- Two of these stand under a quadcopter's body, one near the nose and one near the tail, and hold its two skids.
- Above: a flat floor with M2 screws coming down 33 mm apart, reaching 5.6 to 6.8 mm below it. The body's side walls, 43.6 mm apart inside, stand 1.5 mm below the floor, and the legs must pass under them.
- Below: skids of 3 mm tube, parallel, 78 mm apart, with axes 25.6 mm under the floor. They slide in lengthwise and must then be locked against sliding and turning.
- A hard landing pushes each foot up with about 7 N; the ground may be slippery, so the feet get no sideways help.
- Kept in unheated, sometimes damp rooms.
- 6,000 a year, light, and with some spring.

Spring, low mass and 6,000 a year point to one injection moulding in PA6, drafted at 1.5° on its legs and bar.

- **Bar:** with no sideways help, bending runs from knee to knee. The bar is 4.4 mm wide and, after draft, 3.1 mm high on average: 7 × 22.5 × 6 / (4.4 × 3.1²) = 22 MPa, against about 45 at yield for damp nylon.
- **Legs:** they slope at 48° and thicken from 2.8 mm at the foot to about 4 mm at the knee, following the bending, and run into it with a 4 mm radius. A flute behind cores them.
- **Knees:** 7 mm deep, enough for the longest screw's reach.
- **Feet:** sleeves 7.6 mm long with a 3.2 mm bore let the skids slide. A lug on each takes an M2 set screw from above, which locks the tube.

The model, in build123d:

```python
"""Landing bow."""

from math import cos, radians, sin
from build123d import *

PLATE_T = 1.2
SCREW_D = 2.0
TAP_DRILL = 1.6
LEAD_IN = 0.3
FLOOR_TOP = 30
FLOOR_Z = FLOOR_TOP - PLATE_T
BOW_SCREW_PITCH = 33
TRACK = 78
SKID_D = 3
SKID_RING_D = 6.4
SKID_Z = SKID_RING_D / 2
SLEEVE_PLAY = 0.2
BOW_H = FLOOR_Z - SKID_Z
LEG_ANGLE, LEG_T, LEG_W, LEG_ROUND = 48, 2.8, 4, 0.8
LEG_TAPER, LEG_BLEND = 2.5, 4  # a leg thickens by this angle from its foot up, and runs into its knee with a radius
FLUTE_AT, FLUTE_L, FLUTE_W, FLUTE_DEPTH = 20.5, 19, 1.2, 1.8  # cores a leg out from behind, along its neutral line
KNEE_W, KNEE_H = 5, 7  # takes the bow's screw
BOW_BAR_T, BOW_BAR_W, BOW_BAR_BLEND = 3.2, 4.4, 2  # carries the legs' bending across
LUG_D, LUG_H = 4.2, 5.6  # stands on each sleeve, and takes the skid's set screw
LUG_CORE = 3.2  # how deep its hole is moulded
SLEEVE_D, SLEEVE_L = 4.8, 7.6
DRAFT = 1.5


def along(start, angle, run, aside=0.0):
    """The point that lies run from start in the direction angle, and aside to the left of that line."""
    a = radians(angle)
    return start[0] + run * cos(a) - aside * sin(a), start[1] + run * sin(a) + aside * cos(a)


def meet(p, p_angle, q, q_angle):
    """Where two lines cross, each given by a point and its direction."""
    b = radians(q_angle)
    return along(p, p_angle, ((q[0] - p[0]) * sin(b) - (q[1] - p[1]) * cos(b)) / sin(radians(q_angle - p_angle)))


BOW_TOP, LUG_TOP = (Plane(origin=(0, height, 0), x_dir=(1, 0, 0), z_dir=(0, 1, 0)) for height in (BOW_H, LUG_H))


def bow_moulding():
    """Lies as in its mould: the skids run along z, and its origin is midway between them."""
    foot, leg_way = (TRACK / 2, 0), 180 - LEG_ANGLE
    outer, inner = along(foot, leg_way, 0, -LEG_T / 2), along(foot, leg_way, 0, LEG_T / 2)
    knee_x, knee_y = (BOW_SCREW_PITCH - KNEE_W) / 2, BOW_H - KNEE_H
    shoulder, armpit = meet(outer, leg_way - LEG_TAPER / 2, (0, BOW_H), 0), meet(inner, leg_way + LEG_TAPER / 2, (0, knee_y), 0)
    with BuildPart() as bow:
        with BuildSketch() as legs:
            Polygon(inner, outer, shoulder, (knee_x, BOW_H), (knee_x, knee_y), armpit, align=None)
            fillet(legs.vertices().sort_by_distance((*armpit, 0))[0], LEG_BLEND)
            fillet(legs.vertices().sort_by_distance((knee_x, knee_y, 0))[0], 2 * LEG_ROUND)
            mirror(about=Plane.YZ)
        extrude(amount=LEG_W / 2, both=True, taper=DRAFT)
        sides = bow.faces().filter_by(Axis.Z)
        fillet([edge for side in sides for edge in side.edges() if edge.length > KNEE_H], LEG_ROUND)
        with BuildSketch(Plane.XY.offset(FLUTE_DEPTH - LEG_W / 2)):
            with Locations(Location(along(foot, leg_way, FLUTE_AT), leg_way)):
                SlotOverall(FLUTE_L, FLUTE_W)
            mirror(about=Plane.YZ)
        extrude(amount=-FLUTE_DEPTH, taper=-DRAFT, mode=Mode.SUBTRACT)
        with BuildSketch():
            with Locations((0, BOW_H)):
                Rectangle(BOW_SCREW_PITCH + KNEE_W / 2, BOW_BAR_T + BOW_BAR_BLEND, align=(Align.CENTER, Align.MAX))
            with Locations((0, BOW_H - BOW_BAR_T)):
                RectangleRounded(2 * (knee_x + LEG_ROUND), KNEE_H, BOW_BAR_BLEND + LEG_ROUND, align=(Align.CENTER, Align.MAX), mode=Mode.SUBTRACT)
        extrude(amount=-BOW_BAR_W, taper=DRAFT)
        with BuildSketch(LUG_TOP), GridLocations(TRACK, 0, 2, 1):
            Circle(LUG_D / 2)
        extrude(amount=-LUG_H)
        with BuildSketch(), GridLocations(TRACK, 0, 2, 1):
            Circle(SLEEVE_D / 2)
        extrude(amount=SLEEVE_L / 2, both=True, taper=DRAFT / 2)
        bore = (SKID_D + SLEEVE_PLAY) / 2
        for half in (Plane.XY, -Plane.XY):
            with Locations(half.offset(SLEEVE_L / 2)), GridLocations(TRACK, 0, 2, 1):
                CounterSinkHole(bore, bore + LEAD_IN, SLEEVE_L / 2, 90)
        with Locations(LUG_TOP), GridLocations(TRACK, 0, 2, 1):
            Hole(TAP_DRILL / 2, LUG_CORE)
        with Locations(BOW_TOP), GridLocations(BOW_SCREW_PITCH, 0, 2, 1):
            Hole(TAP_DRILL / 2, 2 * KNEE_H)
    return bow.part


moulding = bow_moulding()
with BuildPart() as bow:
    add(moulding)
    with Locations(BOW_TOP), GridLocations(BOW_SCREW_PITCH, 0, 2, 1):
        Hole(SCREW_D / 2, 2 * KNEE_H)
    with Locations(LUG_TOP), GridLocations(TRACK, 0, 2, 1):
        Hole(SCREW_D / 2, LUG_H)

result = bow.part
```
